On the sloping underside of a plastic drone tank hangs a 0.34 kg spray pump, and its screw pattern doesn't match the tank's. From a common centre, the tank has M5 threaded inserts at ±46 by ±22 mm, which may lie up to 0.8 mm out of place after moulding, while the pump's foot is 76 mm wide and 4 mm thick, with holes for M4 x 8 screws at ±32 by ±12 mm. The part between them must let the pump be changed without touching the tank's screws. It sees pump vibration, landings at three times the weight, and chemical drips; 3,000 are needed a year.

Both patterns lie in parallel planes and the load is only about 10 N even in a hard landing, so a flat plate is enough. I cut it by laser from 5052-H32, tap it and anodise it against the drips.

The thickness is set by thread, not by strength. An M4 x 8 screw through the 4 mm foot has 4 mm left, one diameter, and a 5 mm plate takes that fully.

The plate measures 110 x 62 mm. The tank's screws sit outside the pump's foot, with about 3 mm between their heads and its edge, so the pump comes off while the plate stays. Their holes are 6.8 mm, which gives an M5 screw 0.9 mm of room to each side for misplaced inserts. The pump's own threads are in the plate and stay exact.

A 44 x 36 mm window in the middle, where no screw needs metal, saves about 21 g.

The part in build123d (millimetres):

```python
"""Pump plate."""

from collections import namedtuple
from build123d import *

def four(x, y):
    return [(-x, -y), (x, -y), (x, y), (-x, y)]


PUMP_PLATE_T = 5
PUMP_INSERTS, PUMP_SCREWS = four(46, 22), four(32, 12)
Bore = namedtuple("Bore", "at along d depth kind", defaults=["plain"])


def polygon(points, plane=Plane.XY, r=0):
    with BuildSketch(plane) as sketch:
        Polygon(*points, align=None)
        if r:
            fillet(sketch.vertices(), r)
    return sketch.sketch


def turned(points):
    """A solid of revolution about z, from (radius, z)."""
    return Solid.revolve(polygon(points, Plane.XZ).face(), 360, Axis.Z)


def drilled(holes):
    """What the drills take out, with their points."""
    return [Plane(h.at, z_dir=h.along) * turned([(0, -1), (h.d / 2, -1), (h.d / 2, h.depth), (0, h.depth + 0.3 * h.d * (h.kind == "plain"))]) for h in holes]


def plate(sketch, thickness):
    with BuildPart() as sheet:
        extrude(sketch, thickness)
    return sheet.part


PUMP_PLATE_HOLES = [Bore((x, y, PUMP_PLATE_T), (0, 0, -1), 4, PUMP_PLATE_T + 2, "tap") for x, y in PUMP_SCREWS]


def pump_plate_flat():
    with BuildSketch() as flat:
        RectangleRounded(110, 62, 8)
        RectangleRounded(44, 36, 6, mode=Mode.SUBTRACT)
        with Locations(*PUMP_INSERTS):
            Circle(3.4, mode=Mode.SUBTRACT)  # wide, for the scatter of the tank's inserts
    return flat.sketch


blank = plate(pump_plate_flat(), PUMP_PLATE_T)
holes = PUMP_PLATE_HOLES

with BuildPart() as piece:
    add(blank)
    for cutter in drilled(holes):
        add(cutter, mode=Mode.SUBTRACT)

result = piece.part
```
